Fixed upper body of a pool-cleaning robot. Datum: centre of its joint with the hull; x forward, y left, h up, mm.
- Hull edge: x -196 to 190, 380 wide. Six 4.2 screws from below at x -73, 24.5, 93, y ±157.6, clamping at h -8.5.
- Filter basket: 129 x 222 body from x -17 to 112, its rim hung at h 39. A key on each side at x -6 stands out by up to 3.6.
- Pump shroud: 77 across at x -78, up to h 47. Outlet water must not leak back beside it.
- Grip frame: six 4.2 screws at (-106, ±68), (-95, ±113), (-44, ±117), seated at h 39; its edge stands 0.5 clear of the ledge. Lift 200 N at x -165; a hand reaches under the grip behind x -90.
- Cable anchor: 23.6 across at (-149, 136), pulled up with 200 N. A fork, open to the left, holds it from below and is screwed on at h 9. The cable's elbow plug, 15.5 thick, goes down through the deck first.
- Latch button: 40 x 12 in the front face at h 27. Its guide hangs at h 23.8 on two 3.5 screws at (140, ±26).
- Lid: its tongue, 18 x 2.4, goes down through the ledge at x 134.5.
- Vent door in the hull's rear: pivots 3.6 across at x -179.8, h -1, out to y ±67.5, to be kept down; the gap above the door is to be closed.
- Four foam floats, pushed from below onto pegs at (-22, ±133), (8, ±133), (-126, ±86), (-96, ±86).
- Trapped air must escape; on a level floor the joint leans 6.3° down toward the front. Sun, pool water.
- 20,000 a year.

Sun and the yearly number point to injection-moulded ASA with 2.5 mm walls. Nearly everything is drawn along h; only the button's opening needs a slide.

The ledge at h 39 carries the basket. Behind x -87 the deck drops to 21.5 for the hand, which leaves the rear frame screws without a seat, so hollow buttresses rise there to 39. Tipping about the front screws, the four rear ones pull about 200 x 121 / 226 = 107 N each. Beams 1.6 thick under the ledge lead that to the side walls.

A sleeve surrounds the shroud with 0.3 mm a side, which limits the leak. Another sleeve holds the cable's anchor between two screw bosses; a gap in its side lets the cable's elbow plug through. Two curved grooves in the deck are open only at their ends, by holes about 5 mm long: air gets out from under most of the deck, but little water gets in.

The ledge is 17.5 higher than the deck, so the grooves can't vent its rear part: the step at x -87, the side walls, the shroud's sleeve and the beams close off five cells a side, which would keep over 0.1 litre of air, or 1 N of lift. Each cell therefore has a 3 mm hole through the ledge, at (-80, ±50), (-80, ±68), (-80, ±130), (-44, ±68) and (-44, ±85). From there the air leaves under the frame's edge, which stands 0.5 clear. The ten holes add 71 mm² of leak, about as much as the gap round the shroud.

The grooves miss one pocket under the deck too: the baffle above the vent door, its two cheeks and the rear wall would keep about 11.4 x 130 x 16.5 mm, or 0.025 litre, of air. A 3 mm hole through the deck at (-186, 0) lets it out. That hole lies behind the baffle, so the gap above the door stays closed.

The part in build123d (millimetres):

```python
"""Shell. The brief's x is called u here."""

import functools
import math
from build123d import *

WALL = 2.5
DRAFT = 0.6
SIDES = (1, -1)  # left, right


def lean(length, angle=DRAFT):
    return abs(length) * math.tan(math.radians(angle))


def polar(r, angle, about=(0, 0)):
    return about[0] + r * math.cos(math.radians(angle)), about[1] + r * math.sin(math.radians(angle))


FIXING = {2.9: (2.3, 3.2, 6), 3.5: (2.8, 3.9, 7.2), 4.2: (3.3, 4.6, 8.4)}
PLAY = 0.3
BOW_R = 1500
RIM_OUTLINE = (0, -198.5, 193, 193, 74, 72)
RIM_H, BAND_H, DECK_H, LEDGE_H = 5, 8.6, 21.5, 39
CANOPY = [(BAND_H, -195.4, 189.9, 189.9, 71, 69), (LEDGE_H, -189, 156.5, 152, 62, 47), (84, -166, 89, 82, 45, 28)]
NOTCH_R, NOTCH_U, NOTCH_Y = 3, (-73, 24.5, 111), 109
SCOOP_U, SCOOP_R = -87, 8
DECK_EDGE_R = 2.2
BAND_BREAK_Y = 104
AIR_SLOTS = [(-180, -170, 106), (-162, -156, 48)]  # u in the middle, u at the ends, half length
AIR_SLOT_W, AIR_SLOT_DEEP, BLEED_L = 1.5, 1.2, 4  # the slots have a floor, open only at their ends
AIR_HOLE_D = 3
LEDGE_AIR_HOLES = [(-80, 50), (-80, 68), (-80, 130), (-44, 68), (-44, 85)]  # one for each closed cell under the ledge
DECK_AIR_HOLE = (-186, 0)  # behind the vent door's baffle
CABLE_AT = (-149, 136)
ANCHOR_D = 23.6
ANCHOR_SCREW_U = 17
FORK_TOP = 9
PLUG_GAP = (16, 8)  # width and height of the gap in the anchor's sleeve
HULL_TOP = RIM_H - WALL
SHELL_SCREW_U = (-73, 24.5, 93)
SHELL_SCREW_Y = 157.6
SHELL_SEAT_H = -11
VENT_HALF = 63
DOOR_U = -179.8
DOOR_PIN = 3.6
DOOR_AXIS = (DOOR_U, -1)
FRAME_SCREWS = [(-106, 68), (-95, 113), (-44, 117)]  # the rear two pull on buttresses of the shell
BUTTRESS_W, BEAM_T, BEAM_PITCH = 9.6, 1.6, 11.2
BUTTON_H = 27
BUTTON_W = 40
BUTTON_T = 12
BUTTON_BACK = 156
SLIDE_U = 123
SLIDE_Y = (13.5, 16.5)
SLIDE_T = 6
TONGUE_U = 134.5
TONGUE_W = 18
SPRING_U = 143.5
GUIDE_SCREW = (140, 26)
GUIDE_BED = BUTTON_H - SLIDE_T / 2 - 0.2
PUMP_U = -78
SHROUD_D = 72
SHROUD_H = (15, 47)
SHROUD_PLAY = 0.3  # to the shell's sleeve, a side
BASKET_U = (-17, 112)
BASKET_HALF = 111
BASKET_R = 10
KEY_U = -6
KEY_HIGH = 3.5
FLOAT_PEGS = ((-22, 133), (8, 133))
FLOAT_SHIFTS = [(0, 0, 0), (-104, -47, DECK_H - LEDGE_H)]  # a pair beside the basket, and a pair under the rear deck


def along_y(u, h, y=0):
    """A plane whose z runs to the left through (u, h)."""
    return Plane(origin=(u, y, h), x_dir=(1, 0, 0), z_dir=(0, 1, 0))


def pin(at, d, start, end, angle=DRAFT, plane=Plane.XY):
    """A round boss or core pin along z: d across at its tip (end), thicker by its draft at its root (start)."""
    root = Plane(origin=plane.from_local_coords((*at, start)), x_dir=plane.x_dir, z_dir=plane.z_dir * (end - start))
    if not angle:
        return Solid.make_cylinder(d / 2, abs(end - start), root)
    return Solid.make_cone(d / 2 + math.copysign(lean(end - start, angle), angle), d / 2, abs(end - start), root)


def pilot_hole(at, d, mouth, end):
    """The cored hole for a thread-forming screw of diameter d; it has its size half way down."""
    return pin(at, FIXING[d][0] - lean(end - mouth), mouth, end)


def slab(u0, u1, y0, y1, start, end, r=0, angle=DRAFT):
    """A rib or block along z with corners of radius r: these sizes at its tip (end), larger by its draft at its root."""
    grow = math.copysign(lean(end - start, angle), angle)
    with BuildPart() as block:
        for h, g in ((start, grow), (end, 0)):
            with BuildSketch(Plane.XY.offset(h)):
                with Locations(((u0 + u1) / 2, (y0 + y1) / 2)):
                    if r:
                        RectangleRounded(abs(u1 - u0) + 2 * g, abs(y1 - y0) + 2 * g, r + g)
                    else:
                        Rectangle(abs(u1 - u0) + 2 * g, abs(y1 - y0) + 2 * g)
        loft(ruled=True)
    return block.part


def side_sketch(points, y, rounds=None):
    """A polygon of (u, h) in the plane at y; rounds: corner number -> radius."""
    with BuildSketch(Plane.XZ.offset(-y)) as profile:
        with BuildLine():
            Polyline(*points, close=True)
        make_face()
        for k, r in (rounds or {}).items():
            fillet(profile.vertices().sort_by_distance((*points[k], 0))[0], r)
    return profile.sketch


def across(points, y0, y1, rounds=None):
    """That polygon drawn across from y0 to y1."""
    with BuildPart() as bar:
        extrude(side_sketch(points, y0, rounds), amount=y1 - y0, dir=(0, 1, 0))
    return bar.part


def both(shape):
    return [shape, shape.mirror(Plane.XZ)]


def paired(points):
    return [(u, side * y) for u, y in points for side in SIDES]


def outline(row, inset=0, lift=0):
    """One outline in plan, moved inward by inset and upward by lift."""
    h, rear, front, half, r_rear, r_front = row
    rear, front, half, r_rear, r_front = rear + inset, front - inset, half - inset, r_rear - inset, r_front - inset
    bow = BOW_R - inset
    turn = math.degrees(math.asin((half - r_rear) / (bow - r_rear)))
    corner = polar(bow - r_rear, 180 - turn, (rear + bow, 0))
    nose = (front - r_front, half - r_front)
    left = [polar(r_rear, 180 - turn, corner), polar(r_rear, 135 - turn / 2, corner), (corner[0], half), (nose[0], half), polar(r_front, 45, nose), (front, nose[1])]
    right = [(u, -y) for u, y in left]
    with BuildSketch(Plane.XY.offset(h + lift)) as plan:
        with BuildLine():
            ThreePointArc(left[0], (rear, 0), right[0])
            for half_outline in (right, left):
                ThreePointArc(*half_outline[:3])
                Line(*half_outline[2:4])
                ThreePointArc(*half_outline[3:])
            Line(right[5], left[5])
        make_face()
    return plan.sketch


def lofted(sections):
    with BuildPart() as body:
        loft(sections, ruled=len(sections) == 2)
    return body.part


SHELL_SCREWS = paired((u, SHELL_SCREW_Y) for u in SHELL_SCREW_U)


@functools.cache
def canopy(w):
    """The sloping sides that shell, frame and lid share, or what lies w inside them."""
    rows = [outline(row, w * inward, -w * down) for row, (inward, down) in zip(CANOPY, ((1, 0.5), (0.62, 0.8), (0.55, 0.85)))]
    with BuildPart() as body:
        loft(rows, ruled=True)
    return body.part


def scoop(w, top=100):
    """What the rear deck takes from the canopy."""
    return across([(-230, DECK_H - w), (SCOOP_U + w, DECK_H - w), (SCOOP_U + w + lean(top - DECK_H, 2), top), (-230, top)], -220, 220, {1: SCOOP_R + w})


@functools.cache
def shell_body(w):
    low = (RIM_H - 1, *CANOPY[0][1:])
    with BuildPart() as body:
        add(canopy(w))
        split(bisect_by=Plane.XY.offset(LEDGE_H - w), keep=Keep.BOTTOM)
        add(scoop(w), mode=Mode.SUBTRACT)
        if not w:
            deck = body.faces().filter_by_position(Axis.Z, DECK_H - 0.01, DECK_H + 0.01).sort_by(SortBy.AREA)[-1]
            fillet(deck.edges().filter_by(lambda e: e.center().X < SCOOP_U - SCOOP_R - 1), DECK_EDGE_R)
        loft([outline(low, w - 0.15, -w), outline(CANOPY[0], w, -w / 2)], ruled=True)
        loft([outline(RIM_OUTLINE, w, -w), outline(RIM_OUTLINE, w + 0.15, RIM_H - w)], ruled=True)
    return body.part


def rim_notches():
    with BuildPart() as notches:
        add([pin((0, 0), 2 * NOTCH_R, -220, 220, 0, along_y(u, 0)) for u in NOTCH_U])
        add([pin((side * NOTCH_Y, 0), 2 * NOTCH_R, -220, 220, 0, Plane.YZ) for side in SIDES])
        add(lofted([outline(RIM_OUTLINE, WALL + 0.3, -5), outline(RIM_OUTLINE, WALL + 0.3, 5)]), mode=Mode.SUBTRACT)
    return notches.part


def oblong(grow, u0, u1):
    """The button's outline, drawn along u."""
    with BuildPart() as bar:
        with BuildSketch(Plane.YZ.offset(u0)):
            with Locations((0, BUTTON_H)):
                SlotOverall(BUTTON_W + 2 * grow, BUTTON_T + 2 * grow)
        extrude(amount=u1 - u0)
    return bar.part


def shroud_hole():
    """The bore of the sleeve round the shroud, with its lead-in."""
    d, low = SHROUD_D + 2 * (WALL + SHROUD_PLAY + lean(SHROUD_H[1] - LEDGE_H)), DECK_H - WALL
    return pin((PUMP_U, 0), d, low - 1, LEDGE_H + 1) + pin((PUMP_U, 0), d + 0.4, low - 0.01, low + 0.8, 40)


def buttresses(w):
    """Hollow ribs on the deck, hidden by the frame, that carry its rear screws; or what lies w inside them."""
    r = BUTTRESS_W / 2 + WALL - w
    return [half for u, y in FRAME_SCREWS[:2] for half in both(slab(u - r, SCOOP_U + 12, y - r, y + r, DECK_H - (WALL + 1 if w else 1), LEDGE_H - w, r - 0.5, 1))]


ANCHOR_SCREWS = [(CABLE_AT[0] + side * ANCHOR_SCREW_U, CABLE_AT[1]) for side in SIDES]

_, clear, boss = FIXING[4.2]
under_ledge = LEDGE_H - WALL
sleeve = SHROUD_D + 2 * (WALL + SHROUD_PLAY) + 4.4
with BuildPart() as shell:
    add([shell_body(0), *buttresses(0), pin((PUMP_U, 0), sleeve, DECK_H - 1, LEDGE_H)])
    # The band above the rim is lower across the middle of the rear
    rear_slope = lofted([outline(CANOPY[0], 0.15, RIM_H + 1 - BAND_H), outline(CANOPY[0], 3.3, DECK_H + 2 - BAND_H)])
    add(slab(-210, -186, -BAND_BREAK_Y, BAND_BREAK_Y, DECK_H + 1, RIM_H + 1.4, angle=3) - rear_slope, mode=Mode.SUBTRACT)
    with BuildPart(mode=Mode.SUBTRACT):
        add([shell_body(WALL), *buttresses(WALL)])
        add(pin((PUMP_U, 0), sleeve, LEDGE_H, DECK_H - WALL), mode=Mode.SUBTRACT)
        # Beams under the ledge take the handle's load to the side walls
        (_, y), _, (u, _) = FRAME_SCREWS
        for side in SIDES:
            beam = side * BEAM_PITCH / 2
            add(both(slab(u + beam - BEAM_T / 2, u + beam + BEAM_T / 2, 24, 185, LEDGE_H, DECK_H - WALL)), mode=Mode.SUBTRACT)
            add(both(slab(SCOOP_U - 4, u + BEAM_PITCH / 2, y + beam + side * 0.5 - BEAM_T / 2, y + beam + side * 0.5 + BEAM_T / 2, LEDGE_H, DECK_H - 1)), mode=Mode.SUBTRACT)
        # A sleeve and two bosses for the cable's anchor
        add([pin(CABLE_AT, ANCHOR_D + 4, DECK_H, FORK_TOP), *[pin(at, FIXING[3.5][2], DECK_H, FORK_TOP) for at in ANCHOR_SCREWS]], mode=Mode.SUBTRACT)
        # Bosses for the hull's and the latch's screws, pegs for the floats, ribs over the latch
        for at in SHELL_SCREWS:
            add(pin(at, boss, LEDGE_H, -1), mode=Mode.SUBTRACT)
        add([half for u in SHELL_SCREW_U for half in both(slab(u - 0.7, u + 0.7, SHELL_SCREW_Y + 3, 186, LEDGE_H, RIM_H + 2))], mode=Mode.SUBTRACT)
        add([pin(at, FIXING[3.5][2], LEDGE_H, GUIDE_BED) for at in paired([GUIDE_SCREW])], mode=Mode.SUBTRACT)
        for du, dy, dh in FLOAT_SHIFTS:
            add([pin(at, 7, LEDGE_H, 16 + dh) - pin(at, 3.6, 15 + dh, LEDGE_H) for at in paired((u + du, y + dy) for u, y in FLOAT_PEGS)], mode=Mode.SUBTRACT)
        add(both(slab(SLIDE_U - 3, SPRING_U - 3, SLIDE_Y[0] + 0.7, SLIDE_Y[1] - 0.7, LEDGE_H, BUTTON_H + SLIDE_T / 2 + 0.25)), mode=Mode.SUBTRACT)
        # A baffle closes the gap over the vent door, and its two cheeks keep the door's pivots down
        low = DOOR_AXIS[1] + DOOR_PIN / 2 + 0.25
        add(slab(DOOR_U - 0.4, DOOR_U + 1.1, -VENT_HALF - 3, VENT_HALF + 3, DECK_H, low), mode=Mode.SUBTRACT)
        for rear, tip in ((-191.2, low), (-200, HULL_TOP + 0.2)):
            add(both(slab(rear, DOOR_U + 4, VENT_HALF + 2.2, VENT_HALF + 3.6, DECK_H, tip)), mode=Mode.SUBTRACT)
    for at in SHELL_SCREWS:
        add(pin(at, boss - 0.2, 1, SHELL_SEAT_H + WALL))
        add(pilot_hole(at, 4.2, SHELL_SEAT_H, 29.5), mode=Mode.SUBTRACT)
    add([pilot_hole(at, 3.5, 20, under_ledge) for at in paired([GUIDE_SCREW])], mode=Mode.SUBTRACT)
    add(rim_notches(), mode=Mode.SUBTRACT)
    # Openings for the pump, the basket, the lid's tongue, the button and the cable
    add([shroud_hole(), oblong(PLAY, BUTTON_BACK + 1, 200), pin(CABLE_AT, ANCHOR_D + PLAY, DECK_H + 1, FORK_TOP - 1)], mode=Mode.SUBTRACT)
    add([pilot_hole(at, 3.5, FORK_TOP - 1, DECK_H - 2) for at in ANCHOR_SCREWS], mode=Mode.SUBTRACT)
    # A gap in the sleeve, on the fork's open side, lets the cable's elbow plug swing through the deck
    (u, y), (wide, high) = CABLE_AT, PLUG_GAP
    add(slab(u - wide / 2, u + wide / 2, y, y + ANCHOR_D / 2 + 3, FORK_TOP - 1, FORK_TOP + high), mode=Mode.SUBTRACT)
    add(slab(BASKET_U[0] - 0.6, BASKET_U[1] + 0.6, -BASKET_HALF - 0.6, BASKET_HALF + 0.6, LEDGE_H + 1, under_ledge - 1, BASKET_R + 0.6, 0), mode=Mode.SUBTRACT)
    add(both(slab(KEY_U - 3.5, KEY_U + 3.5, BASKET_HALF - 2, BASKET_HALF + KEY_HIGH + 0.7, LEDGE_H + 1, under_ledge - 1, 1, 0)), mode=Mode.SUBTRACT)
    add(slab(TONGUE_U - 0.8, TONGUE_U + 7, -TONGUE_W / 2 - 0.8, TONGUE_W / 2 + 0.8, LEDGE_H + 1, under_ledge - 1, 1, 0), mode=Mode.SUBTRACT)
    add([pin(at, clear, under_ledge - 1, LEDGE_H + 1, 0) for at in paired(FRAME_SCREWS)], mode=Mode.SUBTRACT)
    # Round holes let the air out of the cells under the ledge and of the pocket over the vent door
    add([pin(at, AIR_HOLE_D, under_ledge - 1, LEDGE_H + 1, 0) for at in paired(LEDGE_AIR_HOLES)], mode=Mode.SUBTRACT)
    add(pin(DECK_AIR_HOLE, AIR_HOLE_D, DECK_H - WALL - 1, DECK_H + 1, 0), mode=Mode.SUBTRACT)
    # Two curved slots let the air out from under the deck, by holes too small to rob the inlet
    with BuildSketch(Plane.XY.offset(DECK_H + 1)):
        for middle, end, half in AIR_SLOTS:
            SlotArc(Edge.make_three_point_arc((end, -half), (middle, 0), (end, half)), AIR_SLOT_W)
    extrude(amount=AIR_SLOT_DEEP + 1, dir=(0, 0, -1), mode=Mode.SUBTRACT)
    for middle, end, half in AIR_SLOTS:
        arc = Edge.make_three_point_arc((end, -half), (middle, 0), (end, half))
        with BuildSketch(Plane.XY.offset(DECK_H)):
            for start in (0.02, 0.98 - BLEED_L / arc.length):
                SlotArc(arc.trim(start, start + BLEED_L / arc.length), AIR_SLOT_W - 0.3)
        extrude(amount=WALL + 0.1, dir=(0, 0, -1), mode=Mode.SUBTRACT)

result = shell.part
```
